This is the underside of a 10 g indoor quadcopter: it stands on the floor, carries the cell and closes against the canopy, with an X-shaped circuit board between them. Measured from the floor and the craft's centre, the board's underside is at 10.6 mm, with notches 11.8 mm wide and 7 mm out in its four sides; 4 mm motors stand at (±12, ±12) with end caps at 4 mm and leads rising 2.2 mm inward of each axis; the 13 x 13.4 x 7 mm cell lies at 1.8 mm, pressed down by foam; the canopy's lugs, 2.9 mm wide, reach 4.2 mm outward of each motor axis with upper faces at 12.65 mm, above board tips 2.4 mm wide; and a switch knob, 1.3 mm wide with 1.5 mm travel, sits rear centre under the board. Any end cap may be pushed down with 15 N, falls are from 1.5 m, and 100,000 are needed a year.

It has to snap over four lugs, take knocks and weigh little, so I mould it in PP with walls mostly 0.8 mm thick, and thinner round the motors. The cage is 15.5 x 15.8 mm outside and leaves the cell at least 0.2 mm a side. Its eight slots save about 0.08 g.

Each leg has a 4.2 mm bore that slides over its motor and a groove for the leads. Two ledges at 4 mm take the 15 N. Below them the leg is two prongs of about 6 mm² together, so the stress is 2.5 MPa.

A loop rises past each board tip and catches the lug with 0.35 mm of overlap. Its posts are about 0.7 mm thick and start from a relief at 9.8 mm, which gives them 3.0 mm to bend: 4% strain with a rigid root, less as the root gives. Upstands 11.2 mm wide locate the board by its notches. Every window and slot is placed so that cavity and core shut on each other, without slides.

The part in CadQuery (millimetres):

```python
"""Lower shell."""

import math
import cadquery as cq

PITCH = 24
REACH = PITCH / math.sqrt(2)  # centre to a motor's axis
ARMS = (45, 135, 225, 315)
SIDES = (0, 90, 180, 270)
WALL, DRAFT = 0.8, 1
PLAY = 0.15  # between the two mouldings, more than either strays
WAIST, WAIST_R = 8, 12.3  # centre to the middle of a side, and that side's radius
POD_R, NECK_R = 3.25, 0.9
BOARD_Z, BOARD_T = 10.6, 1
DECK_Z = BOARD_Z + BOARD_T
KEY_W, KEY_H = 11.2, 0.65  # upstands of the lower shell, which locate the board by its notches
MOTOR_D, MOTOR_L, MOTOR_Z = 4, 12, 16.3
CAP_T = 0.3
CAP_Z = MOTOR_Z - MOTOR_L - CAP_T
SKIRT = 0.8  # the arms and legs are built this far past the board's underside, then trimmed
LUG_W = 2.9
LUG_H = 1.05
ARM_Z, ARM_EDGE_R = 8.7, 0.9
CAGE_W, CAGE_L, CAGE_Z, CAGE_R, CAGE_FLOOR = 15.5, 15.8, 1, 0.9, WALL
SLOT_W, SLOT_PITCH, SLOT_TOP = 2.5, 6.2, 5.9
LEG_INSET = 0.15  # the leg's outside lies towards the body, where its wall carries the lead groove
FOOT_R, FOOT_BORE_R, LEG_BORE = 2.75, 1.85, MOTOR_D + 0.2  # the leg slides over its motor
SLEEVE_Z, BRIDGE_Z, BRIDGE_W, PRONG_GAP, FOOT_END_R = 5.2, 1.8, 2.4, 96, 1.1
LEDGE_Z, LEDGE_GAP = CAP_Z, 2.9  # two ledges seat the end cap and take a push on the propeller
GROOVE_AT, GROOVE_R, FUNNEL_R = 1, 1.5, 2  # the leads' groove, 80 degrees wide, and the funnel that gathers them
CLIP_IN, CLIP_OUT, CLIP_W, CLIP_TOP, CLIP_EDGE_R = 3.85, 4.55, 5.5, 14.3, 0.2
POST_IN, CLIP_ROOT, RELIEF_Z, RELIEF_R = 3.82, 8.4, 9.8, 0.35  # the posts bend from the floor of a relief, at about 4% strain with a rigid root
CLIP_BACK = 2.5  # clip and lug are curved about an axis this far inward of the motor
CLIP_EYE, EYE_TOP = LUG_W + 2 * PLAY, DECK_Z + LUG_H + PLAY
CAGE_BLEND = 0.8  # where the cage runs into the arms
NOTCH_W, NOTCH_Z = 4.4, 9
CELL_Z = CAGE_Z + CAGE_FLOOR


def around(body, angles):
    """Copies of a body, turned about z."""
    turns = [cq.Location((0, 0, 0), (0, 0, 1), a) for a in angles]
    return cq.Workplane(obj=cq.Compound.makeCompound([s.moved(t) for t in turns for s in body.solids().vals()]))


def at_motors(body, x=0):
    """A body at the four motor axes, each with x pointing outward along its arm."""
    return around(body.translate((REACH + x, 0, 0)), ARMS)


def cone(r0, r1, height):
    return cq.Workplane(obj=cq.Solid.makeCone(r0, r1, height))


def middle(edge):
    return edge.positionAt(0.5)


def sector(span, r0, r1, z0, z1, taper):
    """A wedge about +x, between the distances r0 and r1 at its top z0, widening down to z1."""
    half = math.radians(span / 2)
    grow = (z0 - z1) * math.tan(math.radians(taper))
    r0, r1 = r0 - grow, r1 + grow
    y0, y1 = (r * math.tan(half) + grow / math.cos(half) for r in (r0, r1))
    return (
        cq.Workplane("XY", origin=(0, 0, z1))
        .polyline([(r0, -y0), (r1, -y1), (r1, y1), (r0, y0)])
        .close()
        .extrude(z0 - z1, taper=taper)
    )


def slab(x0, x1, y0, y1, z0, z1, taper=0, corner=0, r=0):
    """A block from z0 to z1, with its size given at z0. A positive taper narrows it on the way; r rounds the top edges, except those along y."""
    height = abs(z1 - z0)
    grow = 0
    if taper < 0:  # drawn from its wide end
        grow = height * math.tan(math.radians(-taper))
        z0, z1 = z1, z0
    outline = cq.Sketch().rect(x1 - x0 + 2 * grow, y1 - y0 + 2 * grow)
    if corner:
        outline = outline.vertices().fillet(corner)
    plane = cq.Plane(((x0 + x1) / 2, (y0 + y1) / 2, z0), (1, 0, 0), (0, 0, z1 - z0))
    block = cq.Workplane(plane).placeSketch(outline).extrude(height, taper=abs(taper))
    if r:
        block = block.faces(">Z").edges().filter(lambda e: abs(e.tangentAt(0.5).x) > 0.1).fillet(r)
    return block


def turned(profile):
    """A profile of (radius, z) revolved about z."""
    return (
        cq.Workplane("XZ")
        .polyline(profile)
        .close()
        .revolve(360, (0, 0, 0), (0, 1, 0))
        .rotate((0, 0, 0), (0, 0, 1), 180)
    )


def cross(z0, z1, taper, inset=0.0):
    """The X that four hollow sides leave, out to the motors, narrowing from z0 down to z1."""
    height = z0 - z1
    shrink = height * math.tan(math.radians(taper))
    hollow = cone(WAIST_R + inset + shrink, WAIST_R + inset, height).translate((WAIST + WAIST_R, 0, 0))
    return cone(REACH - shrink, REACH, height).cut(around(hollow, SIDES)).translate((0, 0, z1))


def clip_eye():
    return slab(0, CLIP_OUT + 1, -CLIP_EYE / 2, CLIP_EYE / 2, EYE_TOP, CLIP_ROOT - 1, -DRAFT, r=0.25)


def clip():
    """The loop that rises past the board and catches a lug, on two broad roots that sweep into the leg; its top edge is the lead-in."""
    inside, knee, top = 0.8, BOARD_Z - 0.2, CLIP_TOP + 1
    lip, hollow = POST_IN - 2 * RELIEF_R, RELIEF_Z + RELIEF_R
    band = (
        cq.Workplane("XZ")
        .moveTo(CLIP_OUT, knee)
        .spline(
            [(CLIP_OUT - 0.6, CLIP_ROOT + 0.75), (2.4, CLIP_ROOT), (inside, CLIP_ROOT - 0.2)],
            tangents=[(0, -1), (-1, -0.1)],
            scale=True,
            includeCurrent=True,
        )
        .lineTo(inside, BOARD_Z)
        .lineTo(lip - 0.03, BOARD_Z)
        .lineTo(lip, hollow)
        .threePointArc((POST_IN - RELIEF_R, RELIEF_Z), (POST_IN, hollow))
        .lineTo(CLIP_IN + 0.01, CLIP_TOP - 0.5)
        .lineTo(CLIP_IN + 0.22, CLIP_TOP)
        .lineTo(CLIP_IN + 0.22, top)
        .lineTo(CLIP_OUT - 0.04, top)
        .close()
        .revolve(360, (-CLIP_BACK, 0, 0), (-CLIP_BACK, 1, 0))
        .rotate((-CLIP_BACK, 0, 0), (-CLIP_BACK, 0, 1), 180)
    )
    loop = band.intersect(
        slab(0, CLIP_OUT + 1, -CLIP_W / 2, CLIP_W / 2, CLIP_TOP - 0.01, CLIP_ROOT - 1, -DRAFT / 2, r=1)
    ).cut(clip_eye())
    face = max(loop.faces("%CONE").vals(), key=lambda f: f.Area())
    roots = [f for f in loop.faces().vals() if f.geomType() == "REVOLUTION"]
    # the outline of the outside, without the seams at the knee
    outside = [
        e
        for f in (face, *roots)
        for e in f.Edges()
        if e.Length() > 0.3 and middle(e).x > inside and abs(middle(e).z - knee) > 0.01
    ]
    return loop.newObject(outside).fillet(CLIP_EDGE_R)


def shell_skin():
    """The lower shell as its cavity forms it: solid, with its windows and slots."""
    skin = cross(BOARD_Z + SKIRT, ARM_Z, DRAFT)
    skin = skin.faces("<Z").edges().filter(lambda e: e.Length() > WAIST).fillet(ARM_EDGE_R)
    leg = cone(FOOT_R, POD_R + (POD_R - FOOT_R) * SKIRT / BOARD_Z, BOARD_Z + SKIRT)
    skin = skin.union(at_motors(leg, -LEG_INSET))
    skin = (
        skin.edges()
        .filter(
            lambda e: ARM_Z - 0.01 < middle(e).z < BOARD_Z + SKIRT / 2
            and math.hypot(middle(e).x, middle(e).y) > REACH - POD_R - 0.4
            and e.Length() < WAIST
        )
        .fillet(NECK_R - 0.2)
    )
    skin = skin.cut(slab(-PITCH, PITCH, -PITCH, PITCH, BOARD_Z + KEY_H, BOARD_Z + 2 * SKIRT))
    # the board's seat; what is left between the arms becomes the upstands
    skin = skin.cut(around(slab(KEY_W / 2, PITCH, KEY_W / 2, PITCH, BOARD_Z, DECK_Z, -DRAFT), SIDES))

    skin = skin.union(slab(-CAGE_W / 2, CAGE_W / 2, -CAGE_L / 2, CAGE_L / 2, BOARD_Z, CAGE_Z, DRAFT, corner=CAGE_R))
    skin = skin.edges().filter(lambda e: abs(middle(e).z - CAGE_Z) < 0.01).fillet(0.4)
    skin = (
        skin.edges()
        .filter(lambda e: abs(middle(e).z - ARM_Z) < 0.01 and max(abs(middle(e).x), abs(middle(e).y)) < WAIST)
        .fillet(CAGE_BLEND)
    )

    gaps = around(sector(PRONG_GAP, 0.6, 3.4, SLEEVE_Z, -1, 1.5), (0, 180))
    bridge = slab(-BRIDGE_W / 2, BRIDGE_W / 2, -LEG_BORE / 2, LEG_BORE / 2, BRIDGE_Z, BRIDGE_Z + WALL)
    skin = (
        skin.cut(at_motors(gaps))
        .union(at_motors(bridge))
        .cut(at_motors(cone(FOOT_BORE_R, FOOT_BORE_R - 0.07, BRIDGE_Z)))
    )
    skin = skin.faces("<Z").edges("not %CIRCLE").fillet(FOOT_END_R)
    foot_edge = turned([(FOOT_R - 0.35, -0.1), (FOOT_R + 0.3, -0.1), (FOOT_R + 0.3, 0.65)])
    skin = skin.cut(at_motors(foot_edge, -LEG_INSET))

    skin = skin.union(at_motors(clip()))
    for turn, half in ((0, CAGE_W / 2), (90, CAGE_L / 2), (180, CAGE_W / 2), (270, CAGE_L / 2)):
        for y in (-SLOT_PITCH / 2, SLOT_PITCH / 2):
            slot = slab(half - WALL - 0.3, half + 1, y - SLOT_W / 2, y + SLOT_W / 2, SLOT_TOP, 0, -DRAFT, r=0.25)
            skin = skin.cut(around(slot, (turn,)))
    return skin


def shell_room():
    """What the core forms: cell bay, lead channels, motor bores with their ledges and grooves, and the switch's notch."""
    top, bore = DECK_Z, LEG_BORE / 2
    ledge = slab(-bore, bore, LEDGE_GAP / 2, LEG_BORE, LEDGE_Z, BRIDGE_Z, -DRAFT)
    groove = turned([(0, SLEEVE_Z - 0.3), (GROOVE_R, SLEEVE_Z - 0.3), (GROOVE_R + 0.07, ARM_Z - 0.1), (FUNNEL_R, ARM_Z + 1), (FUNNEL_R + 0.03, top), (0, top)])
    motor_seat = (
        turned([(0, BRIDGE_Z + WALL), (bore - 0.03, BRIDGE_Z + WALL), (bore, LEDGE_Z + 0.5), (bore + 0.06, BOARD_Z - 0.7), (bore + 0.35, BOARD_Z), (bore + 0.35, top), (0, top)])
        .cut(around(ledge, (0, 180)))
        .union(groove.translate((-GROOVE_AT, 0, 0)))
    )
    return (
        slab(WALL - CAGE_W / 2, CAGE_W / 2 - WALL, WALL - CAGE_L / 2, CAGE_L / 2 - WALL, top, CELL_Z, DRAFT, corner=0.6)
        .union(cross(top, ARM_Z + WALL, DRAFT / 2, WALL + 0.02))
        .union(at_motors(motor_seat))
        .union(slab(-NOTCH_W / 2, NOTCH_W / 2, -WAIST - 0.8, -6, NOTCH_Z, top, -DRAFT))
    )


result = shell_skin().cut(shell_room())
```
